Two neighbouring AA cells in a toy's battery bay must be joined in series at one end, carrying up to 0.75 A. The cells lie side by side at 15 mm pitch, are 49.2 to 50.5 mm long and are pushed in from the door side, with their centre line 9 mm above the door's outer face; the contact slides the same way into a slot in the plastic end wall, about 28.7 mm wide and 0.9 mm deep, and must stay there when the cells are pulled out. The bay's end walls are about 55.5 mm apart at the cells' centre line, with a like leaf at each end of a cell; between door and roof the contact has the height from 1.6 to 16.6 mm above the door's outer face. Each toy with its remote needs three, so 300,000 a year.

Spring steel strip, 0.25 mm thick and nickel-plated, does the conducting and the springing in one stamping.

- The plate is 28.6 mm wide and slides into the slot. A barb on each edge adds 0.25 mm, with its slope leading and its square side trailing, so it goes in easily and bites when pulled.
- One leaf per cell, 6 mm wide and 7.6 mm long, is cut free by a 0.8 mm slot. It sits at 18 degrees under a cell and is bent 8 degrees further, so that it always presses.
- The leaf's root lies toward the door, so an entering cell rides up the slope and doesn't catch the tip.
- The tip ends 2.1 mm above the cell's centre line, inside the radius of the positive nub, so the same leaf serves either pole.
- Under a cell it stands about 2.7 mm off the wall, which leaves travel for the spread in cell length.

The part in build123d (millimetres):

```python
"""Bridge contact, with its leaves drawn as they sit under a cell, at 18 degrees; they are bent to 26.

y = 0 is the cells' centre line, 9 mm above the door's outer face, and y points away from the door. The plate's back, z = 0, lies on the end wall.
"""

import math
from build123d import *

DRAFT = 0.6
CELL_PITCH = 15
CONTACT_T, CONTACT_W, CONTACT_HOLE, CONTACT_SPAN, TAG = 0.25, 13.6, 1.5, (-7.3, 6.9), (3.4, 12.6)
BARB, BARB_SPAN = 0.25, (3.6, 6)  # on both edges of a bridge contact; they bite into its slot
LEAF_W, LEAF_ROOT, LEAF_L, LEAF_ANGLE, LEAF_R, LEAF_GAP = 6, -5.6, 7.6, 18, 1.2, 0.8
PLANES = {"X": Plane.YZ, "Y": Plane((0, 0, 0), (1, 0, 0), (0, -1, 0)), "Z": Plane.XY}
CUT = Mode.SUBTRACT


def station(axis, at):
    """The sketch plane across an axis; it shows (y, z), (x, z) or (x, y)."""
    return PLANES[axis].offset(-at if axis == "Y" else at)


def outline(corners, grow=0.0):
    """A closed outline through corners (u, v) or (u, v, radius), grown outward."""
    if sum(a[0] * b[1] - b[0] * a[1] for a, b in zip(corners, corners[1:] + corners[:1])) < 0:
        corners = corners[::-1]
    spots, bends = [Vector(c[0], c[1]) for c in corners], []
    for k, corner in enumerate(corners):
        come, go = (spots[k] - spots[k - 1]).normalized(), (spots[(k + 1) % len(spots)] - spots[k]).normalized()
        spot = spots[k] + Vector(come.Y + go.Y, -come.X - go.X) * (grow / (1 + come.dot(go)))
        turn = math.atan2(come.cross(go).Z, come.dot(go))
        if len(corner) < 3:
            bends.append([spot])
            continue
        radius = max(corner[2] + math.copysign(1, turn) * grow, 0.15)
        back = radius * math.tan(abs(turn) / 2)
        bends.append([spot - come * back, spot + (go - come).normalized() * radius * (1 / math.cos(turn / 2) - 1), spot + go * back])
    edges = []
    for bend, after in zip(bends, bends[1:] + bends[:1]):
        edges += [Edge.make_three_point_arc(*bend)] if len(bend) == 3 else []
        edges.append(Edge.make_line(bend[-1], after[0]))
    return Wire(edges)


def both(half):
    """An outline that is symmetric about its v axis."""
    return [*half, *((-c[0], *c[1:]) for c in half[::-1] if c[0])]


def slope(length, draft=DRAFT):
    return abs(length) * math.tan(math.radians(draft))


def prism(axis, corners, start, end, draft=0.0, grow=0.0):
    """An outline extruded along an axis; with draft it narrows on its way."""
    first, last = station(axis, start) * outline(corners, grow), station(axis, end)
    if not draft:
        return Solid.extrude(Face(first), last.origin - station(axis, start).origin)
    return Solid.make_loft([first, last * outline(corners, grow - slope(end - start, draft))], ruled=True)


def pin(axis, at, d, start, end, draft=0.0):
    """A round pin, boss or hole of diameter d at its start."""
    a, b = (station(axis, s).from_local_coords(at) for s in (start, end))
    plane = Plane(a, x_dir=(0, 0, -1) if axis == "X" else (-1, 0, 0), z_dir=b - a)
    return Solid.make_cone(d / 2, d / 2 - slope(end - start, draft), abs(end - start), plane) if draft else Solid.make_cylinder(d / 2,
        abs(end - start), plane)


def box(x0, x1, y0, y1, z0, z1):
    return Solid.make_box(abs(x1 - x0), abs(y1 - y0), abs(z1 - z0), Plane((min(x0, x1), min(y0, y1), min(z0, z1))))


def cell_places(count):
    return [(k - (count - 1) / 2) * CELL_PITCH for k in range(count)]


def contact_outline(count):
    x, (low, high) = (count - 1) * CELL_PITCH / 2 + CONTACT_W / 2, CONTACT_SPAN
    barb = [(x, BARB_SPAN[0]), (x + BARB, BARB_SPAN[0]), (x, BARB_SPAN[1])] * (count > 1)
    return both([(x, low, 0.5), *barb, (x, high, 0.5)] + [(TAG[0] / 2, high, 0.3), (TAG[0] / 2, TAG[1], 0.8)] * (count == 1))


def contact_hole(count):
    """The solder eye, or a pilot hole."""
    return 0, TAG[1] - 1.7 if count == 1 else 4.5


def leaf_slot(x):
    """The slot that frees a leaf, in the flat."""
    w, tip, root = LEAF_W / 2, LEAF_ROOT + math.radians(LEAF_ANGLE) * (LEAF_R + CONTACT_T / 2) + LEAF_L, LEAF_ROOT - 0.5
    half = [(w, tip, 0.3), (w, root, 0.3), (w + LEAF_GAP, root, 0.3), (w + LEAF_GAP, tip + LEAF_GAP, 0.5)]
    return [(x + u, *rest) for u, *rest in both(half)]


count = 2

a, centre = math.radians(LEAF_ANGLE), Vector(LEAF_ROOT, LEAF_R + CONTACT_T)
arc = lambda r, f: centre + Vector(math.sin(a * f), -math.cos(a * f)) * r
run, outer = Vector(math.cos(a), math.sin(a)) * LEAF_L, LEAF_R + CONTACT_T
with BuildPart() as plate:
    extrude(Face(outline(contact_outline(count))), CONTACT_T)
    for x in cell_places(count):
        add([prism("Z", leaf_slot(x), -1, 1), box(x - LEAF_W / 2 - 0.4, x + LEAF_W / 2 + 0.4, LEAF_ROOT, LEAF_ROOT + LEAF_L + 0.8, -1, 1)],
            mode=CUT)
        with BuildSketch(Plane.YZ.offset(x)):
            with BuildLine():
                ThreePointArc(arc(outer, 0), arc(outer, 0.5), arc(outer, 1))
                Polyline(arc(outer, 1), arc(outer, 1) + run, arc(LEAF_R, 1) + run, arc(LEAF_R, 1))
                ThreePointArc(arc(LEAF_R, 1), arc(LEAF_R, 0.5), arc(LEAF_R, 0))
                Line(arc(LEAF_R, 0), arc(outer, 0))
            make_face()
        extrude(amount=LEAF_W / 2, both=True)
    add(pin("Z", contact_hole(count), CONTACT_HOLE, -1, 1), mode=CUT)

result = plate.part
```
